This line meters liquid propane from a freezer's condensing set to its evaporator, about 1 g/s at 300 W. On its way it should give heat to the cold suction pipe over about 1.1 m.

Coordinates: x from the cabinet's middle, y from its front, z from the roof's top.

- Liquid socket, for 2 mm tube, 9 mm deep: inner end at (-147, 610, 81.5), facing back.
- Evaporator socket, for 2 mm tube, 9 mm deep: inner end at (85, 750, 30), facing up.
- Suction pipe: 9.53 mm copper, vertical at (147, 750), reaching more than 1.3 m below the roof.
- Roof slots, open to the rear from y = 743: x 78 to 113, and x 137 to 154.

The condensing set ends at y = 605. Below the roof everything is foamed in. The test pressure is 20.7 bar. 3,000 a year.

The sockets fix the outside at 2 mm. Copper solders to the suction pipe and passes heat well. A 0.6 mm wall leaves a 0.8 mm bore, and the path comes to about 2.8 m. Bore and length together set the flow, so both are to be proved on a flow test before the length is frozen.

From the liquid socket the tube drops behind the condensing set and crosses 6 mm above the roof. It goes down through the right-hand slot, touching the suction pipe's side for 1.1 m. The liquid runs down while the cold gas rises, so the two exchange heat in counterflow.

At the bottom it steps sideways and returns at x = 109. That leaves about 32 mm of foam between the return leg and the suction pipe. It then passes the left-hand slot, turns over and enters the evaporator's socket from above. All bends have an 8 mm radius, four diameters, which keeps the small bore open.

The part in CadQuery (millimetres):

```python
"""Capillary. Here z is measured from the floor; the roof's top is at z = TOP."""

import math

import cadquery as cq

TOP = 1638
TUBE = 9.525
RISER_Y = 750
CAPILLARY, CAPILLARY_WALL, CAPILLARY_R, CAPILLARY_Y, EXCHANGER_L = 2, 0.6, 8, 660, 1100
UNIT_D = 430
UNIT_Y = 390
UNIT_Z = TOP + 1.5
STUB_X = 147
STUB_Y = UNIT_Y + UNIT_D / 2
LIQUID_Z = 80
INLET_X, INLET_Z, RETURN_X = 85, TOP + 25, 109


def capillary_path():
    """From the liquid line across the roof, down the suction riser against the gas, and up again to the evaporator's inlet."""
    x, liquid, low, high = STUB_X - (TUBE + CAPILLARY) / 2 + 0.02, UNIT_Z + LIQUID_Z, TOP - EXCHANGER_L, INLET_Z + 32
    across = [(-STUB_X, STUB_Y + 6, liquid), (-STUB_X, CAPILLARY_Y, liquid), (-STUB_X, CAPILLARY_Y, TOP + 6), (x, CAPILLARY_Y, TOP + 6)]
    return across + [(a, RISER_Y, z) for a, z in ((x, TOP + 6), (x, low), (RETURN_X, low), (RETURN_X, high), (INLET_X, high), (INLET_X, INLET_Z + 6))]


def rounded_path(points, radius):
    """A wire through the points, its square corners rounded to the radius."""
    edges, start = [], points[0]
    for before, corner, after in zip(points, points[1:], points[2:]):
        u = (before - corner).normalized() * radius
        v = (after - corner).normalized() * radius
        middle = corner + (u + v) * (1 - math.sqrt(0.5))
        edges.append(cq.Edge.makeLine(start, corner + u))
        edges.append(cq.Edge.makeThreePointArc(corner + u, middle, corner + v))
        start = corner + v
    edges.append(cq.Edge.makeLine(start, points[-1]))
    return cq.Wire.assembleEdges(edges)


points = [cq.Vector(*p) for p in capillary_path()]
radius = CAPILLARY_R
d = CAPILLARY
wall = CAPILLARY_WALL

path = rounded_path(points, radius)

result = (
    cq.Workplane(cq.Plane(origin=points[0], normal=points[1] - points[0]))
    .circle(d / 2)
    .circle(d / 2 - wall)
    .sweep(cq.Workplane(obj=path))
)
```
